Four of these carry the compartment cabinet of a hospital robot above its chassis, 800 a year. Each spans the 243 mm between the top of a 4 mm steel plate and the underside of a 3 mm aluminium deck, both with 9 mm holes on its axis, and on the way passes a 24 mm hole in a plastic cover that has to be sealed round it against cleaning liquid; two of the four also pass a 22 mm hole in a second cover. The cabinet weighs 50 kg laden and may be braked at 3 m/s², the thin deck hardly holds the upper end against tilting, and cabinet and chassis are built separately and then joined.

Braking gives 50 kg × 3 m/s² = 150 N, or 37.5 N a post. As the thin deck barely clamps the top, I treat the post as a cantilever: 37.5 N × 243 mm = 9.1 N m at the foot, 12 MPa round the tapped hole.

Strength is no issue; sway is. A 20 mm steel bar moves 0.11 mm at the top, where aluminium of the same size would move about three times as far.

The post is turned from free-cutting steel and zinc plated against cleaning liquid. Its smooth round body leaves 2 mm all round in the cover's hole for a plain rubber grommet.

Both ends are faced and tapped M8, 20 deep. The posts can therefore be screwed to the cabinet first, and the finished cabinet fastened from under the plate. Both ends are alike, so the post cannot be fitted upside down.

The part in CadQuery (millimetres):

```python
"""Post."""

import cadquery as cq

MID_Z = 648
PLATE_Z = 84
PLATE_T = 4
PLATE_TOP = PLATE_Z + PLATE_T
POST_D = 20
POST_THREAD = (8, 20)
DECK_T, DECK_RISE = 3, 314                    # the deck's thickness, and how far its upper face lies below the cabinet's middle height MID_Z
LOW_DECK = MID_Z - DECK_RISE - DECK_T


def turned(profile):
    """A solid of revolution about z from (radius, z) corners."""
    return cq.Workplane("XZ").polyline(profile).close().revolve(360, (0, 0), (0, 1))


TAP_DRILL = {3: 2.5, 4: 3.3, 5: 4.2, 6: 5, 8: 6.8}


def tapped_end(size, depth):
    """Corners of a blind tapped hole from z = 0 upward: thread, run-out and the drill's point."""
    core = TAP_DRILL[size] / 2
    return [(0, depth + 4 + 0.6 * core), (core, depth + 4), (core, depth), (size / 2, depth), (size / 2, 0)]


def spacer(d, length, size, depth):
    """A round post, tapped at both ends."""
    hole = tapped_end(size, depth)
    half = [*hole, (d / 2 - 0.5, 0), (d / 2, 0.5)]
    return turned([*half, *[(r, length - z) for r, z in half[::-1]]])


POST_L = LOW_DECK - PLATE_TOP


def make_post():
    return spacer(POST_D, POST_L, *POST_THREAD)


result = make_post()
```
